Background: a low vehicle for 20 t has two long box beams under its deck. This part closes a beam from below.

Requirements, from the middle of the beam:
- Two upright walls, 12 mm thick, 188 mm high and 2,080 mm long, stand 135 mm apart over their outer faces. The 20 mm deck closes the top.
- At each end an upright post has its face 1,084 mm from the middle and needs support from this part.
- The beam sags under 14 kN m.
- Under one of the two beams hang six cable clamps, 30 mm high, each on one M6 × 40 screw. They lie 32.5 mm to one side of the beam's centre line, at 900, 520, 140, -268, -620 and -900 mm.
- The inside can't be reached after closing.
- 80 pieces a year, the same for both beams.

This is the beam's tension side, so it is one unbroken strip of S355, 2,168 mm long. It runs past the side walls to meet both end posts.

The strip is 151 mm wide. That leaves a lip of 8 mm outside each wall, on which a fillet weld can lie from outside, the only side still open. At 12 mm thick, with the deck as upper flange, the section modulus is about 517 cm³. The stress is 14 kN m/517 cm³ = 27 N/mm².

Six M6 threads are cut straight into the plate, because no nut could be held inside the box. A 40 mm screw through a 30 mm clamp has 10 mm of thread here.

The strip is laser-cut, with 3 mm corner radii, then drilled and tapped in a jig.

The model, in build123d:

```python
"""Beam flange."""

from build123d import *

LENGTH = 2300
END_X = LENGTH / 2
SLOT_DEEP = 56
SLOT_X = END_X - SLOT_DEEP
WALL_T = 12
BEAM_W = 135
BEAM_Y = 285
BEAM_LIP = 8
RUN_Y = 320
BEAM_CLAMPS = (900, 520, 140, -268, -620, -900)
PLATE_T = 10  # thickness of the end posts
POST_X = SLOT_X - PLATE_T

with BuildPart() as flange:
    with BuildSketch():
        RectangleRounded(2 * POST_X, BEAM_W + 2 * BEAM_LIP, 3)
    extrude(amount=WALL_T)
    with Locations([(x, BEAM_Y + BEAM_W / 2 - RUN_Y) for x in BEAM_CLAMPS]):
        Hole(6 / 2)

result = flange.part
```
